Design the side of a bracket that carries a turntable's shelf out from an upright back plate. It rides on a lift, so weight counts. Three a year.

Datum: the back plate's rear face and the shelf's underside. The back plate is 25 thick, from 40 to 615 high. In the middle of its side edge it has M8 threads at 70 and every 106 above, six in all, and 10 mm dowels at 123 and 547, whose distance may vary by 0.1 mm.

The shelf reaches from 170 to 630 forward. Four M8 screws come down through it at 235, 345, 455 and 565, on this piece's centre line. It brings 1.1 kN at 400.

A turning platter passes between 100 and 130 high. Its edge comes within 141 of the datum along this piece's inner face. Two motor cables, 10 and 7 mm thick, with 27 mm plugs must get through near 65 forward, 340 high.

This is an L: a post against the back plate and an arm under the shelf. I rout it from 25 mm plate of 6061, which weighs a third of steel and is thick enough for M8 threads in its edge.

The post is 128 mm wide, so the platter clears it by 13 mm along the inner face. The arm is 630 long and 135 deep. It sags about 0.02 mm at the load. Just above it, 1.1 kN × 336 mm bends the post with 370 N m, or 5 MPa. The inner corner has an 18 mm radius. The arm's front is cut off at 105 mm and the heel is rounded, which saves weight.

The lower dowel enters a reamed hole and the upper one a slot of 10 × 12 that points at it. The slot allows 1 mm either way, while its flanks still fix the angle.

The cable hole is 36 mm, enough for the plugs if the 7 mm cable goes through first: the second plug then needs 27 + 7 = 34 mm. Beside the 10 mm cable it would need 37 mm and stick. The hole has a 2 mm chamfer on both sides so that no edge bears on a cable. The piece is anodised.

The part in CadQuery (millimetres):

```python
"""Far cheek, drawn lying on its outer face. x = 0 is the back plate's rear face, and forward is -x; y is the height above the shelf's underside."""

import cadquery as cq

THREAD_PITCH = {5: 0.8, 6: 1, 8: 1.25, 20: 2.5}
CLEARANCE = {5: 5.5, 6: 6.6, 8: 9}
DOWEL_D = 10
DOWEL_SLOT_L = 12  # for the second dowel of a pair, as wide as the pin
BLOCK_H = 55
COLUMN_X = 335
LIFT_T = 30
LIFT_Z = (950, 1650)
HUB_L = 70
CHEEK_T = 25
BACK_X = COLUMN_X - BLOCK_H - LIFT_T - HUB_L
CHEEK_CABLE_HOLE = (-65, 340)
CABLE_HOLE_D = 36
CABLE_HOLE_EDGE = 2
SHELF_Z = 1035
CHEEK_L, CHEEK_DROP, CHEEK_POST, CHEEK_HEEL_R, CHEEK_CLIP, CHEEK_NOSE, CHEEK_RELIEF = 630, 135, 128, 140, 70, 105, 18
CHEEK_SCREWS_Z, CHEEK_DOWELS_Z = range(1105, 1640, 106), (1158, 1582)
SHELF_SCREWS_X = (-165, -55, 55, 165)
TABLE_X = -220

CHEEK_HOLES = [(-CHEEK_T / 2, z - SHELF_Z) for z in CHEEK_SCREWS_Z]
CHEEK_DOWELS = [(-CHEEK_T / 2, z - SHELF_Z) for z in CHEEK_DOWELS_Z]


def tapped(body, plane, points, d, depth):
    """Blind threads, with the core drilled three pitches deeper."""
    core_d = round(d - THREAD_PITCH[d], 1)
    threads = plane.pushPoints(points).circle(d / 2).extrude(depth)
    cores = plane.pushPoints(points).circle(core_d / 2).extrude(depth + 3 * THREAD_PITCH[d])
    return body.cut(threads).cut(cores)


def hole_and_slot(body, pair):
    """Takes two dowels that stand in another piece: the hole places this one and the slot clocks it, however their distance scatters."""
    first, second = pair
    body = body.faces(">Z").workplane(origin=(0, 0, 0)).pushPoints([first]).hole(DOWEL_D)
    slot = cq.Workplane("XY").pushPoints([second]).slot2D(DOWEL_SLOT_L, DOWEL_D, 90).extrude(CHEEK_T)
    return body.cut(slot)


def cable_hole(body, point):
    """Chamfered at both ends, so that no edge bears on a cable."""
    for face in (">Z", "<Z"):
        body = (
            body.faces(face)
            .workplane(origin=(*point, 0))
            .cskHole(CABLE_HOLE_D, CABLE_HOLE_D + 2 * CABLE_HOLE_EDGE, 90)
        )
    return body


def cheek():
    top = LIFT_Z[1] - SHELF_Z
    outline = [
        (0, -CHEEK_DROP),
        (0, top),
        (-CHEEK_POST + CHEEK_CLIP, top),
        (-CHEEK_POST, top - CHEEK_CLIP),
        (-CHEEK_POST, 0),
        (-CHEEK_L, 0),
        (-CHEEK_L, -CHEEK_DROP + CHEEK_NOSE),
        (-CHEEK_L + CHEEK_NOSE, -CHEEK_DROP),
    ]
    body = (
        cq.Workplane("XY")
        .polyline(outline)
        .close()
        .extrude(CHEEK_T)
        .edges(cq.selectors.NearestToPointSelector((0, -CHEEK_DROP, CHEEK_T / 2)))
        .fillet(CHEEK_HEEL_R)
        .edges(cq.selectors.NearestToPointSelector((-CHEEK_POST, 0, CHEEK_T / 2)))
        .fillet(CHEEK_RELIEF)
    )
    body = body.faces(">Z").workplane(origin=(0, 0, 0)).pushPoints(CHEEK_HOLES).hole(CLEARANCE[8])
    body = hole_and_slot(body, CHEEK_DOWELS)
    shelf_face = cq.Workplane("XZ", origin=(0, 0, CHEEK_T / 2))
    return tapped(body, shelf_face, [(TABLE_X + x - BACK_X, 0) for x in SHELF_SCREWS_X], 8, 19)


result = cable_hole(cheek(), CHEEK_CABLE_HOLE)
```
